Sixteen magnets have to be carried on a motor shaft: eight poles, two magnets end to end in each. A magnet is 21.9 mm long, 7.8 mm wide and 2.5 mm thick, with a flat back and a crowned face. The crowns must stand at a 14 mm radius, over 0.15 mm of glue. The shaft's seat is 11.01 mm across and 44 mm long, with its first 12 mm, next to a collar, raised to 11.08 mm by a straight knurl that carries the torque. The stator round it starts level with the collar's face and is 40 mm long with a 29 mm bore, and position sensors just behind it must feel the magnets, so these have to reach past its rear end. At 3,000 rpm the rotor gives 1.0 N m at peak. 20,000 a year.

The core must carry flux between the poles and seat flat-backed magnets. One constant section does both, which suits pressing and sintering from iron powder. Only the bore needs finishing, by reaming to 11 mm.

The section is an octagon with its flats 11.35 mm from the axis: 14 mm less 2.5 mm of magnet and 0.15 mm of glue. A rib 1.4 mm wide stands between each two flats, out to 12.7 mm. It leaves about 0.1 mm beside the foot of each magnet, so the ribs space the poles while the glue sets.

At 3,000 rpm a magnet of 2.7 g pulls with about 3.4 N on 170 mm² of glue, so the ribs needn't hook over it. The length is 44 mm, which takes two magnets in a row and carries them almost 4 mm past the stator toward the sensors. Chamfers of 0.3 mm lead the core on to the shaft.

The part in OpenSCAD (millimetres):

```openscad
// Rotor core.

$fn = 96;

POLES = 8;
ROTOR_D = 28;
CORE_L = 44;
CORE_SEAT_D = 11;
MAGNET_T = 2.5;
GLUE = 0.15;  // toughened acrylic with spacer beads; with the short magnets it takes 7 MPa when the rotor warms by 80 K
CORE_FLAT = ROTOR_D / 2 - MAGNET_T - GLUE;
CORE_RIB_R = 12.7;
CORE_RIB_W = 1.4;
CORE_CHAMFER = 0.3;
eps = 0.01;

// A flat for each pole, with a rib between each two.
module rotor_section() {
    rotate(180 / POLES) {
        circle(r = CORE_FLAT / cos(180 / POLES), $fn = POLES);
        for (i = [0 : POLES - 1])
            rotate(i * 360 / POLES)
                translate([CORE_RIB_R - MAGNET_T, -CORE_RIB_W / 2])
                    square([MAGNET_T, CORE_RIB_W]);
    }
}

module pocket_bore() {
    r = CORE_SEAT_D / 2;
    c = CORE_CHAMFER;
    rotate_extrude()
        polygon([
            [0, -eps], [r + c, -eps], [r + c, 0], [r, c],
            [r, CORE_L - c], [r + c, CORE_L], [r + c, CORE_L + eps], [0, CORE_L + eps]
        ]);
}

difference() {
    linear_extrude(height = CORE_L) rotor_section();
    pocket_bore();
}
```
